- Closes the battery bay in the underside of a toy robot. It must open only with a screwdriver, and the screw must stay with it.
- Datum: the body's axis, z = 0 on the base's underside, z up, +y forward.
- Recess in the base: x = ±25.25, y = -53.25 to 15.25, 1.4 mm deep. At the rear it continues as an ear 9.9 mm wide, rounded about (0, -58.5); a 9.9 mm round about that point is 4.2 mm deep.
- Ahead of the recess the base's floor is 1.4 mm thick. Windows 9 mm wide at x = ±14 leave room above it to z = 4.4 and y = 17.8.
- Screw: M3 x 10, head 5.6 x 2.4 mm, the first 6 mm under the head waisted to 2 mm. Its nut begins at z = 9.2.
- Three AA cells, about 70 g, lie above z = 1.65; their springs push along y only.
- Nothing may stand below z = 0.
- 200,000 a year, indoor use.

Only the cells' weight and knocks load the door, so a flat ABS moulding 1.4 mm thick, flush with the base, is enough. It has 0.25 mm of gap all round.

- Two tabs 8 mm wide hook 2.25 mm over the floor at the front. Their tips rise by 0.4 mm, so the door tilts in easily. Their hooked ends lie beyond the plate's edge, so the mould needs no side core.
- One screw holds the rear. A cup 6.4 mm wide and 2.6 mm deep sinks its head by 0.2 mm.
- The cup's roof is 1.6 mm thick with a 2.5 mm hole. The M3 thread is driven through it once; after that the 2 mm waist turns freely and the thread cannot fall back out.
- With the head seated at z = 2.6, the screw leaves its nut after 3.4 mm, and its thread meets the roof after 4.4 mm. The door is therefore free before the thread binds.

CAD program (CadQuery, mm):

```python
"""Battery door. Here z = 0 is the ground that the toy stands on; the base's underside, the brief's z = 0, lies at BASE_Z = 5.6."""

import cadquery as cq

WALL = 1.6
CLOTH_T = 2
PLATE_T = WALL
PLATE_Z = CLOTH_T + PLATE_T
PLATE_RISE = 2
BASE_Z = PLATE_Z + PLATE_RISE
FLOOR_T = 1.4
FLOOR_Z = BASE_Z + FLOOR_T
DOOR_W = 50
DOOR_Y0 = -53
DOOR_Y1 = 15
DOOR_TAB_X, DOOR_TAB_W, DOOR_TAB_L = 14, 8, 2.5
DOOR_SCREW_Y, DOOR_EAR_D, DOOR_CUP_D, DOOR_SEAT_Z = -58.5, 9.4, 6.4, BASE_Z + 2.6
CAPTIVE_D = 2.5

DOOR_TABS = (-DOOR_TAB_X, DOOR_TAB_X)


def peg(d, z0, z1):
    """Upright cylinder on the screw's axis, d across, from z0 up to z1."""
    return cq.Workplane("XY", origin=(0, DOOR_SCREW_Y, z0)).circle(d / 2).extrude(z1 - z0)


def make_battery_door():
    riser, tab_z = DOOR_Y1 - 1.4, FLOOR_Z + 0.1
    ear = (
        cq.Workplane("XY", origin=(0, DOOR_SCREW_Y + 2, BASE_Z))
        .slot2D(4 + DOOR_EAR_D, DOOR_EAR_D, 90)
        .extrude(FLOOR_T)
    )
    door = (
        cq.Workplane("XY", origin=(0, (DOOR_Y0 + DOOR_Y1) / 2, BASE_Z))
        .box(DOOR_W, DOOR_Y1 - DOOR_Y0, FLOOR_T, centered=(True, True, False))
        .edges("|Z")
        .fillet(1.5)
        .union(ear)
    )
    # cup that sinks the screw's head; the screw's thread is driven through its roof once, which then keeps it by its waist
    door = (
        door.union(peg(DOOR_EAR_D, FLOOR_Z, DOOR_SEAT_Z + WALL))
        .cut(peg(DOOR_CUP_D, BASE_Z, DOOR_SEAT_Z))
        .cut(peg(CAPTIVE_D, DOOR_SEAT_Z, DOOR_SEAT_Z + WALL))
    )
    # tabs that hook over the floor
    tip = DOOR_Y1 + DOOR_TAB_L
    for x in DOOR_TABS:
        tab = (
            cq.Workplane("YZ", origin=(x, 0, 0))
            .polyline([
                (riser, FLOOR_Z),
                (DOOR_Y1, FLOOR_Z),
                (DOOR_Y1, tab_z),
                (tip - 0.8, tab_z),
                (tip, tab_z + 0.4),
                (tip, tab_z + 1.4),
                (riser, tab_z + 1.4),
            ])
            .close()
            .extrude(DOOR_TAB_W / 2, both=True)
        )
        door = door.union(tab)
    return door


result = make_battery_door()
```
